- Purpose: stop a relay's armature from sticking to the pole by leftover magnetism. The relay must let go before its 24 V coil falls to 2.4 V.
- Datum: the pole's axis, with heights upward from it.
- Pole: flat, 7.0 diameter.
- Armature tongue: 7.8 wide, its lower end rounded at 3.8 radius about the axis. It swings from a hinge 10.1 above and opens only 0.6 mm at the pole, so little of that can be given away.
- Two plastic studs, 1.6 diameter, come through the armature at ±2.6, 5.3 up. Their heads, 2.4 diameter, are formed last.
- A plastic wall surrounds the tongue at 0.2 clearance; the yoke is 8.9 up.
- It is struck by the pole at every operation.
- 2,000,000 a year.

What's needed is a small, lasting gap that isn't magnetic. A plating could wear through where the pole strikes, so I use a separate foil of hard phosphor bronze, pierced and blanked.

It is 0.05 mm thick. That keeps iron from touching iron and costs about a twelfth of the 0.6 mm opening. I estimate release at about 4 V, to be tested.

The outline follows the tongue, 7.8 mm wide with the same rounded end, so the whole pole lands on foil and nothing reaches the wall around it. Upwards it runs to 6.9 mm above the axis, just far enough to take in the studs. Two 1.8 mm holes pass them, and their 2.4 mm heads overlap the foil by 0.3 mm all round. The narrowest metal, between hole and side, is 0.4 mm. It only locates the foil, since the blow is taken flat between pole and armature.

CAD program (OpenSCAD, mm):

```openscad
// Residual shim, drawn in its place in the relay with the armature pulled in.
// z is up, and the pole's axis runs along x at y = 0, z = 24; the foil's armature side is at x = -4.

$fn = 96;

PLAY = 0.1;
CORE_Z = 24;
HINGE_X = -4;
SHIM = 0.05;  // residual gap: the armature lets go at 4 V or more
TONGUE_W = 7.8;
STUD_Y = 2.6;
STUD_Z = 29.3;
STUD_D = 1.6;
SIDES = [-1, 1];

TONGUE_R = TONGUE_W / 2 - PLAY;
TONGUE_END = CORE_Z - TONGUE_W / 2;
TOP_R = 0.8;
TOP_END = STUD_Z + 1.6;

// A symmetric outline with its own corner radius at each end.
module outline() {
    hull()
        for (s = SIDES) {
            translate([s * (TONGUE_W / 2 - TONGUE_R), TONGUE_END + TONGUE_R])
                circle(r = TONGUE_R);
            translate([s * (TONGUE_W / 2 - TOP_R), TOP_END - TOP_R])
                circle(r = TOP_R);
        }
}

// A blank with round holes for the studs.
module pierced() {
    difference() {
        outline();
        for (s = SIDES)
            translate([s * STUD_Y, STUD_Z])
                circle(d = STUD_D + 2 * PLAY);
    }
}

translate([HINGE_X, 0, 0])
    rotate([90, 0, 90])
        linear_extrude(height = SHIM)
            pierced();
```
